Each leg of a pool cleaner's folding handle has a sliding lock. Slid home, it reaches past the leg and blocks an ear on the engine lid; slid up 7 mm, it frees the handle. 80,000 a year.

Take the leg's outer face as datum. The leg is 16 mm wide and 3.6 mm thick there, with a slot 5.2 mm wide and 15 mm long. The slot's middle line lies 9.5 mm from the leg's rear edge. Along that edge a flange runs inward to 7.7 mm deep. The ear stands 4.6 mm behind the edge, and begins 11 mm deep. From it a ledge runs forward under the lock to a lip, 3 mm thick, which begins 9.4 mm deep. The lip's rear face is in line with the leg's rear edge, and it rises 4.6 mm past the lower end of the lock when that is home. So it stops the handle from folding forward until the lock is slid up.

Inside the leg a leaf spring, 1.2 mm thick with a 3.6 x 6.6 mm hole, rides 4.8 mm below the datum and holds the lock at both ends of its travel. It is joined to the lock for good.

A hard rearward pull on the handle presses the ear against the lock with 70 N. Wet thumbs work it, in sun and chlorine.

The load path is short: the ear pushes a tongue against the leg's edge. The tongue is 20 mm long and 3.6 mm thick, and reaches 13.4 mm in. The flange backs it to 7.7 mm, so 70 N at its very tip has a lever of 5.7 mm. That is 400 N mm on a section of 39 mm³, or 10 MPa, which ASA bears well. A forward push is different: the lip draws the tongue off the edge, so plate and stud must carry it. No load is set for that yet; one must be, and reckoned through, before the mould is cut.

A plate of 3.2 mm lies on the leg and joins the tongue to a stud. The stud is 5 x 8 mm, so in the 15 mm slot it can slide the full 7 mm and can't twist. It is 4.8 mm long, and its shoulder sets the height of the leaf spring. A smaller peg goes on through the spring's hole, and ultrasound welds the two. A peg as big as the hole could jam the spring, and a flat shoulder would give the ultrasound no edge to melt. So the peg is 3.4 x 6.4 mm, which leaves 0.1 mm of play all round, and a pointed ridge runs round it on the shoulder, 0.4 mm wide and 0.3 mm high. The ridge stands 0.2 mm off the peg, so that it meets the spring and not the hole. It melts in the weld, and the spring comes down on the shoulder. A slot up the middle of peg and stud keeps the section thin.

Two raised arrowheads with a bar between them, 1.6 mm high, give the thumb a hold and show which way it slides.

It moulds between two plates.

The model, in build123d:

```python
"""Handle lock. Its z points outward, and its x runs along the leg."""

from build123d import *

PIN_DRAFT = 0.6
LEG_X = 51.6
LEG_W = 16
LOCK_Y = 112
LOCK_L = 20
LOCK_PLATE = 3.2
LOCK_TONGUE = 3.6
LOCK_STUD = (5, 8)
LOCK_NECK = 4.8
LOCK_PEG = (3.4, 6.4)  # with 0.1 of play all round in the keeper's hole
WELD_RIDGE = (0.2, 0.4, 0.3)  # its distance from the peg, its width and its height
KEEPER = (9, 37, 1.2)
LOCK_X, LOCK_MID = LEG_X - 0.7, LOCK_Y + LEG_W / 2 + 1.5  # on the leg's drafted face

reach, back = LOCK_X - 37.5, LOCK_Y - LOCK_MID
with BuildPart() as lock:
    with BuildSketch():
        with Locations((0, back - LOCK_TONGUE - 0.2)):
            Rectangle(LOCK_L, LEG_W + LOCK_TONGUE + 0.2, align=(Align.CENTER, Align.MIN))
    extrude(amount=LOCK_PLATE, taper=12)
    with BuildSketch():
        with Locations((0, back - LOCK_TONGUE / 2 - 0.2)):
            Rectangle(LOCK_L, LOCK_TONGUE)
    extrude(amount=-reach, taper=PIN_DRAFT)
    with BuildSketch(Plane.XY.offset(LOCK_PLATE)):
        with PolarLocations(5, 2):
            RegularPolygon(4, 3)
        Rectangle(2.4, 10)
    extrude(amount=1.6, taper=8)
    with BuildSketch():
        SlotOverall(LOCK_STUD[1], LOCK_STUD[0])
    extrude(amount=-LOCK_NECK, taper=PIN_DRAFT)
    gap, wide, high = WELD_RIDGE
    for grow, lean, mode in ((gap + wide, 30, Mode.ADD), (gap, -30, Mode.SUBTRACT)):  # the pointed ridge on the shoulder, which the ultrasound melts
        with BuildSketch(Plane.XY.offset(-LOCK_NECK)):
            SlotOverall(*(size + 2 * grow for size in LOCK_PEG[::-1]))
        extrude(amount=-high, taper=lean, mode=mode)
    with BuildSketch():  # the keeper is welded on this peg, against the stud's shoulder
        SlotOverall(*LOCK_PEG[::-1])
    extrude(amount=-(LOCK_NECK + KEEPER[2]))
    with BuildSketch(Plane.XY.offset(-LOCK_NECK - KEEPER[2])):
        SlotOverall(4.2, 1.4)
    extrude(amount=5, mode=Mode.SUBTRACT)

result = lock.part
```
